A tracking camera looks out through the side of our white phone stand, and I need the piece that fills the window round it. Axes: pan axis, table z = 0, front −Y.

The shell's window is an upright oval, 26 x 34 mm, centred at z = 40, in a wall of 51.7 mm radius there that leans in 4 degrees. A 1 mm deep rebate leaves a ledge 1.2 mm wide. Inside, two ribs of the shell have their inner faces at x = ±11.9 and end at y = −43.4. The camera's black barrel, 13.1 mm across, ends at y = −50 and sees 90 degrees. Round it lies a foam ring whose front belongs at y = −48.

It should look flush and stay in when the parcel is knocked. A technician must be able to pull it out from the front, before the shell is lifted. Quantity: 60,000 a year.

The face has to match the shell, so it is the same moulded white ABS, cut to the same leaning cone. It fills the rebate with 0.1 mm of play all round.

A shallow dish, sloping 16 degrees, runs in to a round mouth of 13.7 mm, which clears the barrel by 0.3 mm. The dish opens far wider than the 45 degrees each side that the camera sees. Behind the mouth an 18 mm collar ends at y = −48 and gives the foam a flat face to seal on.

Two arms, 5 mm high and 0.9 mm thick, reach back past the shell's ribs and snap behind them by about 0.5 mm. On the way in, the window's ledge bends them by 0.6 mm. Over their 6.5 mm length that strains the ABS by 3 × 0.9 × 0.6 / (2 × 6.5²) = 1.9 percent, for a snap used a few times. The barbs slope on their holding side too, so that a firm pull from the front can release them. The slope rises 0.7 mm over 1 mm, from y = −43.5 to −42.5, which locks only at a friction of 1 / 0.7 = 1.4. Over 0.5 mm it would lock at 0.5 / 0.7 = 0.71, and ABS on ABS has 0.6 to 0.8.

The face is flush, and gaps of 0.1 mm round it and 0.3 mm round the barrel give nothing to pull by. So the bore has two notches, at top and bottom, 4 mm wide and 1 mm deep, right through to the back of the collar. Two hooked picks go in there beside the barrel, press the foam back, turn outward and take hold behind the collar. Outside each notch the foam still has at least 0.9 mm of the collar to seal on.

The model, in CadQuery:

```python
"""Lens surround."""

import math
import cadquery as cq

WALL = 1.4
DRAFT = 0.7
RIM_R, RIM_Z = 53.5, 14.5
SHOULDER_R, SHOULDER_Z = 50.5, 57.5
TOP_Z = 71.5
TAPER = (RIM_R - SHOULDER_R) / (SHOULDER_Z - RIM_Z)
LENS_Z, MOUTH_Y, MOUTH_D, MOUTH_R, DISH_ANGLE = 40, -50.5, 13.7, 0.7, 16
OVAL_W, OVAL_H, OVAL_PLAY = 26, 34, 0.1
REBATE = 1
LEDGE_W = 1.2
COLLAR_D, COLLAR_Y = 18, -48
HOOK_W = 5
HOOK_T = 0.9
HOOK_BARB = 0.7
HOOK_Y = -43.2
HOOK_X, HOOK_HEEL_Y, HOOK_CREST_Y = OVAL_W / 2 - LEDGE_W - OVAL_PLAY, HOOK_Y - 0.3, HOOK_Y + 0.7
PICK_W, PICK_DEPTH = 4, 1


def slope(angle):
    return math.tan(math.radians(angle))


def wall_r(z):
    """Outer radius of the side wall at height z."""
    return RIM_R - (z - RIM_Z) * TAPER


def turned(points, plane="XZ"):
    """The solid of revolution of an outline (r, z) about Z, or (r, y) about Y on the XY plane."""
    return cq.Workplane(plane).polyline(points).close().revolve(360, (0, 0, 0), (0, 1, 0))


def rib(length, width, root, tip):
    """A drafted rib along Y at the lens's height, length x width at its tip."""
    grow = 2 * (tip - root) * slope(DRAFT)
    return (
        cq.Workplane("ZX", origin=(0, root, LENS_Z))
        .rect(width + grow, length + grow)
        .extrude(tip - root, taper=DRAFT)
    )


def side_wall(inset):
    """The side wall's cone, inset below the skin and carried on past rim and dome."""
    return turned([(0, 0), (wall_r(0) - inset, 0), (wall_r(TOP_Z + 10) - inset, TOP_Z + 10), (0, TOP_Z + 10)])


def oval(inset=0.0):
    """The lens insert's outline as a bar through the front wall."""
    return (
        cq.Workplane("XZ", origin=(0, -42, LENS_Z))
        .slot2D(OVAL_H - 2 * inset, OVAL_W - 2 * inset, 90)
        .extrude(40)
    )


def dish(deeper=0.0):
    """The shallow cone round the lens mouth."""
    y, reach = MOUTH_Y + deeper, 16
    rim = y - reach * slope(DISH_ANGLE)
    cone = turned([(0, y), (MOUTH_D / 2, y), (MOUTH_D / 2 + reach, rim), (MOUTH_D / 2 + reach, rim - 3), (0, rim - 3)], "XY")
    return cone.translate((0, 0, LENS_Z))


plug = oval(LEDGE_W + OVAL_PLAY).cut(side_wall(WALL).cut(dish(WALL - 0.2)))
collar = cq.Workplane("XZ", origin=(0, COLLAR_Y, LENS_Z)).circle(COLLAR_D / 2).extrude(3, taper=-DRAFT)
surround = oval(OVAL_PLAY).cut(side_wall(REBATE)).union(plug).union(collar)

# Two arms that snap behind the shell's ribs; their barbs slope on the holding side too, for a pull from the front
inner, tip, root = HOOK_X - HOOK_T, HOOK_CREST_Y + 1.3, -RIM_R
arm = [(inner - 0.2, root), (inner, tip), (HOOK_X - 0.1, tip), (HOOK_X + HOOK_BARB, HOOK_CREST_Y + 0.1), (HOOK_X + HOOK_BARB, HOOK_CREST_Y),
       (HOOK_X, HOOK_HEEL_Y), (HOOK_X, root)]
for side in (-1, 1):
    hook = (
        cq.Workplane("XY", origin=(0, 0, LENS_Z))
        .polyline([(side * x, y) for x, y in arm])
        .close()
        .extrude(HOOK_W, both=True)
        .intersect(rib(2 * OVAL_W, HOOK_W, root, tip + 1))
    )
    surround = surround.union(hook)
surround = surround.intersect(side_wall(0)).cut(dish())

# Bore over the barrel, rounded at the mouth and with a lead-in behind
r = MOUTH_D / 2
bore = turned([(0, MOUTH_Y - 1), (r, MOUTH_Y - 1), (r, COLLAR_Y - 0.5), (r + 0.4, COLLAR_Y), (0, COLLAR_Y)], "XY")
surround = (
    surround.cut(bore.translate((0, 0, LENS_Z)))
    .edges("%CIRCLE")
    .filter(lambda e: abs(e.radius() - r) < 0.01 and abs(e.Center().y - MOUTH_Y) < 0.01)
    .fillet(MOUTH_R)
)

# Notches at the bore's top and bottom, for two hooked picks that draw the surround out
notches = cq.Workplane("XY", origin=(0, COLLAR_Y, LENS_Z)).box(PICK_W, 10, MOUTH_D + 2 * PICK_DEPTH)

result = surround.cut(notches)
```
